Design the driven gear of the first reduction in a tractor's two-stage gearbox. Lengths run along its shaft from the shaft's 32 mm shoulder.

- The mating pinion has 19 teeth of module 1.5 at 20 degrees, unshifted, from −2 to 26 mm. Centre distance: 74.25 mm.
- Pinion torque: 16 N m continuous, 50 N m peak, at 3,000 rpm, in both directions.
- The shaft's seat is 28 mm in diameter, with a key 8 × 7 × 28 set 4 mm deep.
- At 30 mm stands a ball bearing whose inner ring is 36.8 mm across; its outer ring and the housing wall begin at the same place.
- Screw heads on a neighbouring rotor pass at −3 mm. Its 92 mm body turns on an axis 118.75 mm away.
- Splash oil.
- 150 a year.

The centre distance fixes the teeth: 2 × 74.25 / 1.5 − 19 = 80. The peak becomes 210 N m, or 3.5 kN at the teeth. They are 24 mm wide, so the pinion overlaps them by 2 mm at each end. The tips, 123 mm across, pass the rotor's body by 11 mm.

The blank is turned from 16MnCr5, broached, hobbed and case hardened, and the bore is ground afterwards. Hard flanks suit a gear this small that reverses under load.

The wheel is held between the shaft's shoulder and the bearing. Its hub steps down to 33.5 mm for the last 2 mm, so it presses on the inner ring only and clears the outer ring and housing. The key takes all the torque: 15 kN on 20 × 3 mm is 250 N/mm² at peak.

The model, in CadQuery:

```python
"""First wheel. z runs along the shaft, whose 32 mm shoulder is at z = 16."""

import math
import cadquery as cq

BACKLASH = 0.1


def tip_diameter(module, teeth):
    return module * (teeth + 2)


def tooth_gaps(module, teeth, start, end):
    """What the hob takes away, between involute teeth of 20 degrees, the first one on +x."""
    pitch_r = module * teeth / 2
    base_r = pitch_r * math.cos(math.radians(20))
    tip_r, root_r = tip_diameter(module, teeth) / 2, pitch_r - module * 1.25
    middle_r = (root_r + tip_r) / 2

    def involute(r):
        return math.sqrt((r / base_r) ** 2 - 1) - math.acos(base_r / r)

    def half(r):
        return (module * math.pi / 2 - BACKLASH) / (2 * pitch_r) + involute(pitch_r) - involute(r)

    def point(r, angle):
        return (r * math.cos(angle), r * math.sin(angle))

    gaps = (
        cq.Workplane("XY", origin=(0, 0, start))
        .circle(tip_r + 1)
        .moveTo(*point(root_r, -half(root_r)))
    )
    pitch = 2 * math.pi / teeth
    for k in range(teeth):
        middle = k * pitch
        gaps = (
            gaps
            .threePointArc(point(middle_r, middle - half(middle_r)), point(tip_r, middle - half(tip_r)))
            .threePointArc(point(tip_r, middle), point(tip_r, middle + half(tip_r)))
            .threePointArc(point(middle_r, middle + half(middle_r)), point(root_r, middle + half(root_r)))
            .threePointArc(point(root_r, middle + pitch / 2), point(root_r, middle + pitch - half(root_r)))
        )
    return gaps.close().extrude(end - start)


FIRST_WHEEL = (1.5, 80)
CASE_ROOM = 46
FIRST_MESH = (16, 40)
LAY_SEAT_D = 28
LAY_KEY = (8, 7, 28, 4)
EDGE = 0.5

bottom, top = FIRST_MESH
tip_r = tip_diameter(*FIRST_WHEEL) / 2
hub_r, end_r = 44 / 2, 33.5 / 2
bore_r = (LAY_SEAT_D + 0.02) / 2

# The (radius, z) corners, with a chamfer on each edge that faces an end of the piece
wheel = (
    cq.Workplane("XZ")
    .polyline([
        (tip_r - EDGE, bottom),
        (tip_r, bottom + EDGE),
        (tip_r, top - EDGE),
        (tip_r - EDGE, top),
        (hub_r, top),
        (hub_r, CASE_ROOM - 2 - EDGE),
        (hub_r - EDGE, CASE_ROOM - 2),
        (end_r, CASE_ROOM - 2),
        (end_r, CASE_ROOM - EDGE),
        (end_r - EDGE, CASE_ROOM),
        (bore_r + EDGE, CASE_ROOM),
        (bore_r, CASE_ROOM - EDGE),
        (bore_r, bottom + EDGE),
        (bore_r + EDGE, bottom),
    ])
    .close()
    .revolve(360, (0, 0, 0), (0, 1, 0))
)

# The slot in the hub, toward +x
keyway_top = LAY_SEAT_D / 2 + LAY_KEY[1] - LAY_KEY[3] + 0.3
keyway = cq.Workplane("XY", origin=(0, 0, bottom)).box(
    keyway_top, LAY_KEY[0], CASE_ROOM - bottom, centered=(False, True, False)
)

result = wheel.cut(keyway).cut(tooth_gaps(*FIRST_WHEEL, *FIRST_MESH))
```
